- Back of a 1 kg laser head. After service the spot must return within 1 mm, 200 mm from the beam's axis. Three a year.
- Datum: the housing's middle; (across, up) in mm, seen from the front.
- Housing: 66 × 126, M3 at (±29.5, ±59.5), sealed.
- Upright behind: 20 mm wide, centred at −10.5, with a slot for M4 nuts. It lies flat on the plate.
- Mirror block: M3 threads (−16, 3.4), (14, 3.4); 3 mm pins (−8, 3.4), (6, 3.4).
- Laser mount: M3 threads (−0.5, 45.5), (10.5, 34.5); 3 mm pins (−0.5, 34.5), (10.5, 45.5).
- Camera below the housing: M3 threads (8, −83), (28, −83), on 20 mm spacers.
- Connector, M16: (14, −45). Presence detector, M12, looking backward: (19, 20.5).
- Damp, dusty air.

All the optics are set up on this one plate, so the housing can come off without moving them. It is 3 mm 6061, laser cut, 66 mm wide, with a 53.5 mm tab running 46 mm below the housing for the camera.

Part of the mirror block's fixing is covered by the upright, so the optics' screws are countersunk flush and the upright lies flat.

The pins repeat the aim. For each pair I mill one 3.02 mm round hole and one slot of that width pointing at it, so small errors in pin spacing do not jam. For the mirror block, 0.02 mm of play over 14 mm is 1.4 mrad each way, so it can come back 2.9 mrad from where it was. That turns the pattern by 0.6 mm at 200 mm. The laser stays put while the mirrors turn, so the beam also rises or falls by 2.9 mrad: with the window 147 mm ahead, it travels 250 mm to a spot 200 mm to the side, which adds 0.7 mm. Together that is 1.3 mm, too much. So the mirror block and the laser mount are each held turned clockwise, seen from the front, against their pins while the screws are tightened, which takes up the play.

Two 4.5 mm holes, 143 mm apart, hold the plate to the upright, one of them down on the tab. They do not repeat its place. The upright covers screws of both the mirror block and the laser mount, so the plate must come off to change either. Alone, M4 screws in these holes would let it come back turned by 1 mm over 143 mm, which is 1.4 mm at 200 mm, and its height would rest on nuts that slide. So the tab has a third hole and slot, at (−3, −70) and (−3, −100), for two 3 × 8 mm pins pressed 4 mm deep into the upright. Their 0.02 mm of play over 30 mm lets the plate come back turned by 1.3 mrad. A spot 200 mm above the beam's axis is 247 mm above the upper pin, so it moves 0.33 mm, and 0.02 mm more as the plate shifts: 0.35 mm, within the 1 mm. I ask the upright's designer for the pins' two holes, reamed to 3 mm through the plate before the optics go on. They lie beside the upright's front slot and run 4.7 mm deep, into its side slot. The thinnest wall there is 0.7 mm, so the press must be light. The connector's 16.2 mm hole is beside the upright, so its plug has room. The plate is tumbled and powder coated, with the pin holes and slots, the countersinks and the seats of the mirror block and laser mount masked: 0.06 mm of coat on each wall would leave 2.9 mm for a 3 mm pin.

The model, in OpenSCAD:

```openscad
// Head plate.

$fn = 96;

ARM = 25;
UPRIGHT = 20;
UPRIGHT_Y = (ARM + UPRIGHT) / 2;
HEAD_W = 66;
HEAD_H = 126;
HEAD_Y = 33;
HEAD_Z = 1139;
HEAD_PLATE_T = 3;
HEAD_SCREW_INSET = 3.5;
HEAD_FIXINGS = [1037, 1180];
HEAD_DOWELS = [[30, 1039], [30, 1069]];  // in the upright, beside its slot; they repeat the plate's place
HEAD_SOCKET = [47, 1094];
AISLE_DETECTOR = [52, 1159.5];
DETECTOR_D = 12;
BEAM_Z = 1116;
PAN_Y = 26;
MIRROR_GAP = 12;
TILT_Y = PAN_Y + MIRROR_GAP;
SCANNER_TIP = 22.9;
SEAT_L = 15;
SLEEVE_FLANGE = 0.5;
PAN_REACH = 11.5;
PAN_SEAT_Z = BEAM_Z + PAN_REACH + SCANNER_TIP;
BLOCK_Z = PAN_SEAT_Z - SLEEVE_FLANGE - SEAT_L / 2;
BLOCK_SCREWS = [17, 47];
BLOCK_DOWELS = [25, 39];
OPTICS_DOWEL_D = 3;
LASER_Z = 1179;
MOUNT_PITCH = 11;
CAMERA_Y = 51;
CAMERA_Z = 1056;
CAMERA_HOLES = 20;
M3_SUNK_HEAD = 6.72;  // ISO 10642
M3_CLEARANCE = 3.4;
M4_CLEARANCE = 4.5;
DOWEL_PLAY = 0.02;  // the slip fit on an ISO 2338 pin
DOWEL_FLOAT = 1.5;
SIDES = [-1, 1];
eps = 0.01;

function grid(a, b) = [for (i = SIDES, j = SIDES) [i * a / 2, j * b / 2]];

function in_head(p) = p - [HEAD_Y, HEAD_Z];

function mount_points(diagonal) =
    [for (s = SIDES) [TILT_Y + s * MOUNT_PITCH / 2, LASER_Z + s * diagonal * MOUNT_PITCH / 2]];

HEAD_SCREWS = grid(HEAD_W - 2 * HEAD_SCREW_INSET, HEAD_H - 2 * HEAD_SCREW_INSET);
MOUNT_SCREWS = mount_points(-1);
MOUNT_DOWELS = mount_points(1);
OPTICS_SCREWS = concat([for (y = BLOCK_SCREWS) [y, BLOCK_Z]], MOUNT_SCREWS);
CAMERA_SCREWS = [for (s = SIDES) [CAMERA_Y + s * CAMERA_HOLES / 2, CAMERA_Z]];
SUNK_SCREWS = [for (p = concat(OPTICS_SCREWS, CAMERA_SCREWS)) in_head(p)];

// a pair is pressed into the scanner block, a pair into the laser mount, and a pair into the upright
HEAD_PLATE_DOWELS = [
    for (pair = [[for (y = BLOCK_DOWELS) [y, BLOCK_Z]], MOUNT_DOWELS, HEAD_DOWELS])
        [for (p = pair) in_head(p)]
];

// a tab below the head carries the camera
tab_corner = in_head([UPRIGHT_Y - UPRIGHT / 2, HEAD_FIXINGS[0] - 7]);
left = tab_corner[0];
low = tab_corner[1];
w = HEAD_W / 2;
h = HEAD_H / 2;
corner_r = 1.5;
tab_r = 3;

module outline() {
    // rounds the inner corner between the head and the tab
    offset(r = -corner_r) offset(delta = corner_r) union() {
        hull()
            for (p = grid(HEAD_W - 2 * corner_r, HEAD_H - 2 * corner_r))
                translate(p) circle(corner_r);
        hull() {
            for (x = [left + tab_r, w - tab_r])
                translate([x, low + tab_r]) circle(tab_r);
            translate([left, -h]) square([w - left, h]);
        }
    }
}

// For each pair of dowels, a slot for the first that points at a round hole for the second:
// the hole places a piece and the slot clocks it.
module dowel_seats(pairs, d) {
    for (pair = pairs) {
        slot = pair[0];
        hole = pair[1];
        translate(slot)
            rotate(atan2(hole[1] - slot[1], hole[0] - slot[0]))
                hull()
                    for (s = SIDES)
                        translate([s * DOWEL_FLOAT / 2, 0]) circle(d = d + DOWEL_PLAY);
        translate(hole) circle(d = d + DOWEL_PLAY);
    }
}

module countersink(head, d) {
    translate([0, 0, -eps])
        cylinder(h = (head - d) / 2 + 2 * eps, d1 = head + 2 * eps, d2 = d - 2 * eps);
}

difference() {
    linear_extrude(HEAD_PLATE_T)
        difference() {
            outline();
            for (z = HEAD_FIXINGS)
                translate(in_head([UPRIGHT_Y, z])) circle(d = M4_CLEARANCE);
            translate(in_head(HEAD_SOCKET)) circle(d = 16.2);  // M16 panel socket
            translate(in_head(AISLE_DETECTOR)) circle(d = DETECTOR_D + 0.2);
            for (p = concat(SUNK_SCREWS, HEAD_SCREWS))
                translate(p) circle(d = M3_CLEARANCE);
            dowel_seats(HEAD_PLATE_DOWELS, OPTICS_DOWEL_D);
        }
    for (p = SUNK_SCREWS)
        translate(p) countersink(M3_SUNK_HEAD, M3_CLEARANCE);
}
```
